The last link of a 12 kg robot: customers bolt their tools to it. Distances run back from the tool face.

- Tool side: ISO 9409-1-50-4-M6, with a Ø63 rim. A camera plate also mounts here with two M4 screws at 90° and 270° and a 4 mm pin at 180°, all on the 50 mm circle.
- Joint side: a Ø80 f7 spigot ends at 38.5 mm. It has sixteen M3 radial threads at 43 mm, evenly spaced from 11.25°, and a hole for a 2.5 mm pin at 36.5 mm radius and 0°. The turning housing begins at 48 mm, and its outline is about Ø93. A rubber band, 9 mm wide and Ø93 outside, covers the screws, next to a 2 mm wide aluminium ring; both sit on Ø90.6, from 36.5 to 47.5 mm.
- Inside: a Ø63 circuit board on three 8 mm standoffs, M3, at 27 mm radius and 80°, 200° and 290°. Plugs stand 5.2 mm above it.
- In the side wall, at 26.5 mm: two sealed push buttons at 170° and 225° and a socket at 120°, all M8 × 1, 9 mm long, with heads up to 11 mm.

An emergency stop can put 77 N m through it. IP54. 1,000 a year.

Nearly every surface is round and the tool face must run true to the joint, so this is a turned part in 6061-T6. At 1,000 a year bar stock costs less trouble than a casting that needs machining all over. Anodising protects the face from repeated tool changes.

The body is 47.5 mm long. It is Ø93, flush with the joint, up to 36.5 mm; from there the collar is Ø90.6, which leaves room for the ring and the band. It steps down to the Ø63 rim over the last 7 mm. The collar is bored Ø80, 9 mm deep, and stops 0.5 mm short of the turning housing.

Behind the seat is a Ø66 room, 23 mm deep, for the board with its standoffs and plugs. That leaves 15.5 mm of metal at the bolt circle. An M6 thread 9.5 mm deep needs a 14 mm hole to its drill tip, so 1.5 mm remains and no bolt hole leaks into the electronics.

The side wall is 13 mm thick, enough for the 9 mm threads of buttons and socket. Each gets a Ø12 flat, since a seal cannot sit on the curved side.

CAD program (CadQuery, mm):

```python
"""Tool flange. The tool face lies at z = -103.5 and z rises toward the joint, so a distance from the tool face is z + 103.5.
Angles run counter-clockwise as seen from the joint."""

import cadquery as cq

TOOL_LENGTH = 103.5  # J5 to the flange face
PITCH = {2: 0.4, 3: 0.5, 4: 0.7, 5: 0.8, 6: 1, 8: 1.25}
CLEARANCE = {2: 2.4, 3: 3.4, 4: 4.5, 5: 5.5, 6: 6.6, 8: 9}
SUNK_HEAD = 2.24  # ISO 10642, times the thread
LEAD_IN = 0.5
SEAM_SCREWS = 16
SEAM_GAP = 0.5  # between a collar's end and the next link
SCREW_SINK = 0.3  # of the seam screws, under the band


class Size:
    """One size of joint module. z runs along the axis from the output toward the cap, x out of the side port; they cross at the origin."""

    def __init__(self):
        self.face = self.mouth + SEAM_GAP + self.collar  # origin to the output flange's face
        self.band_seat_r = self.seam_r - self.band
        self.output_seam = cq.Location((0, 0, -self.face))


class Small(Size):
    """J4, J5 and J6."""

    mouth = 55.5
    seam_r, collar, ring, band = 46.5, 9, 2, 1.2
    spigot_r, way_r, seam_screw, seam_screw_z = 40, 33, 3, 4.5
    dowel, dowel_seat, dowel_r = 2.5, 4.5, 36.5


SMALL = Small()
TOOL_RIM_R, TOOL_RIM, TOOL_RECESS_R, TOOL_RECESS = 31.5, 7, 15.75, 6  # ISO 9409-1-50-4-M6
TOOL_BOLT, TOOL_BOLT_R, TOOL_BOLT_ANGLES, TOOL_PIN = 6, 25, (45, 135, 225, 315), 6  # ISO 9409-1-50-4-M6
TOOL_FLOOR = -88
TOOL_SCREW_R = 27
TOOL_SCREW_ANGLES = (80, 200, 290)
BUTTON_Z, BUTTON_ANGLES, BUTTON_THREAD, BUTTON_PITCH, TOOL_SOCKET_ANGLE = -77, (170, 225), 8, 1, 120
BUTTON_SEAT_R, BUTTON_SEAT = 46, 12  # a flat under each head, for its seal
BRACKET_SCREW = 4
BRACKET_SCREW_ANGLES = (90, 270)
BRACKET_DOWEL = 4
BRACKET_DOWEL_SEAT = 7
FLIP = cq.Location((0, 0, 0), (1, 0, 0), 180)


def section(*corners):
    """Half section of a round piece through its corners (r, z); a third number chamfers that corner."""
    points = []
    for before, here, after in zip(corners[-1:] + corners[:-1], corners, corners[1:] + corners[:1]):
        corner = cq.Vector(here[:2])
        if here[2:]:
            points += [corner + (cq.Vector(other[:2]) - corner).normalized() * here[2] for other in (before, after)]
        else:
            points.append(corner)
    return cq.Workplane("XZ").polyline(points).close()


def around(r, z, angles):
    return [cq.Location((0, 0, 0), (0, 0, 1), angle) * cq.Location((r, 0, z)) for angle in angles]


def spaced(count, start=0.0):
    """Even angles round a circle, the first at a fraction of their pitch."""
    return [360 * (k + start) / count for k in range(count)]


def radial(r, z, angles):
    return [at * cq.Location((0, 0, 0), (0, 1, 0), 90) for at in around(r, z, angles)]


class Holes:
    """Like holes, each going down the z axis of its place. A tapped hole is drawn at the thread's diameter, with its drilled end below."""

    def __init__(self, places, d, depth, pitch=0, reamed=False, through=False, sink=0, flat=False):
        self.places = places
        self.d = d
        self.depth = depth
        self.pitch = pitch  # tapped
        self.reamed = reamed
        self.through = through
        self.sink = sink  # countersink's diameter
        self.flat = flat  # a counterbore

    @property
    def drill(self):
        return round(self.d - self.pitch - (0.2 if self.d <= 13 else 0.5) * self.reamed + 0.001, 1)

    @property
    def drilled(self):
        return self.depth + (0 if self.through else 3 * self.pitch + self.reamed)


def tapped(places, d, depth, through=False, pitch=None):
    return Holes(places, d, depth, pitch or PITCH[d], through=through)


def reamed(places, d, depth):
    return Holes(places, d, depth, reamed=True, sink=d + 0.6)


def cut(part, *patterns):
    """Takes hole patterns out of the part in hand."""
    for holes in patterns:
        r, core, lead = holes.d / 2, holes.drill / 2, 0.4
        mouth = [(0, lead), (holes.sink / 2 + lead, lead), (r, r - holes.sink / 2)] if holes.sink else [(0, lead), (r, lead)]
        depth = holes.drilled if holes.reamed else holes.depth
        end = [(0, -depth)] if holes.through or holes.flat else [(core, -depth), (core, -holes.drilled), (0, -holes.drilled - 0.6 * core)]
        corners = list(dict.fromkeys(mouth + [(r, -depth)] + end))
        tool = section(*corners).revolve(360, (0, 0, 0), (0, 1, 0)).val()
        part = part.cut(cq.Compound.makeCompound([tool.moved(at) for at in holes.places]))
    return part


def collar_holes(s, seam):
    seam_screws = Holes([seam * at for at in radial(s.band_seat_r, s.seam_screw_z, spaced(SEAM_SCREWS, 0.5))],
                        CLEARANCE[s.seam_screw], s.band_seat_r - s.spigot_r + 0.5,
                        through=True, sink=SUNK_HEAD * s.seam_screw + 2 * SCREW_SINK)
    seam_dowel = reamed([seam * cq.Location((s.dowel_r, 0, 0))], s.dowel, s.dowel_seat)
    return [seam_screws, seam_dowel]


def on_bolt_circle(z, angles):
    return [at * FLIP for at in around(TOOL_BOLT_R, z, angles)]


def tool_flange_holes():
    wall, angles = BUTTON_SEAT_R - SMALL.way_r + 0.5, [*BUTTON_ANGLES, TOOL_SOCKET_ANGLE]
    tool_bolts = tapped(on_bolt_circle(-TOOL_LENGTH, TOOL_BOLT_ANGLES), TOOL_BOLT, 9.5)
    bracket_screws = tapped(on_bolt_circle(-TOOL_LENGTH, BRACKET_SCREW_ANGLES), BRACKET_SCREW, 7.5)
    tool_pin = reamed(on_bolt_circle(-TOOL_LENGTH, [0]), TOOL_PIN, 7)
    bracket_dowel = reamed(on_bolt_circle(-TOOL_LENGTH, [180]), BRACKET_DOWEL, BRACKET_DOWEL_SEAT)
    pillars = tapped(around(TOOL_SCREW_R, TOOL_FLOOR, TOOL_SCREW_ANGLES), 3, 7)
    seats = Holes(radial(SMALL.seam_r, BUTTON_Z, angles), BUTTON_SEAT, SMALL.seam_r - BUTTON_SEAT_R, flat=True)
    buttons_and_socket = tapped(radial(BUTTON_SEAT_R, BUTTON_Z, angles), BUTTON_THREAD, wall, True, BUTTON_PITCH)
    return [tool_bolts, bracket_screws, tool_pin, bracket_dowel, pillars, seats, buttons_and_socket,
            *collar_holes(SMALL, SMALL.output_seam)]


s, seat, shoulder = SMALL, -SMALL.face, TOOL_RIM - TOOL_LENGTH
flange = section(
    (0, TOOL_RECESS - TOOL_LENGTH), (TOOL_RECESS_R, TOOL_RECESS - TOOL_LENGTH), (TOOL_RECESS_R, -TOOL_LENGTH, LEAD_IN), (TOOL_RIM_R, -TOOL_LENGTH, LEAD_IN),
    (TOOL_RIM_R, shoulder), (s.seam_r, shoulder, 2), (s.seam_r, seat - s.ring), (s.band_seat_r, seat - s.ring), (s.band_seat_r, seat + s.collar, LEAD_IN),
    (s.spigot_r, seat + s.collar, LEAD_IN), (s.spigot_r, seat), (s.way_r, seat), (s.way_r, TOOL_FLOOR), (0, TOOL_FLOOR),
).revolve(360, (0, 0, 0), (0, 1, 0))

result = cut(flange, *tool_flange_holes())
```
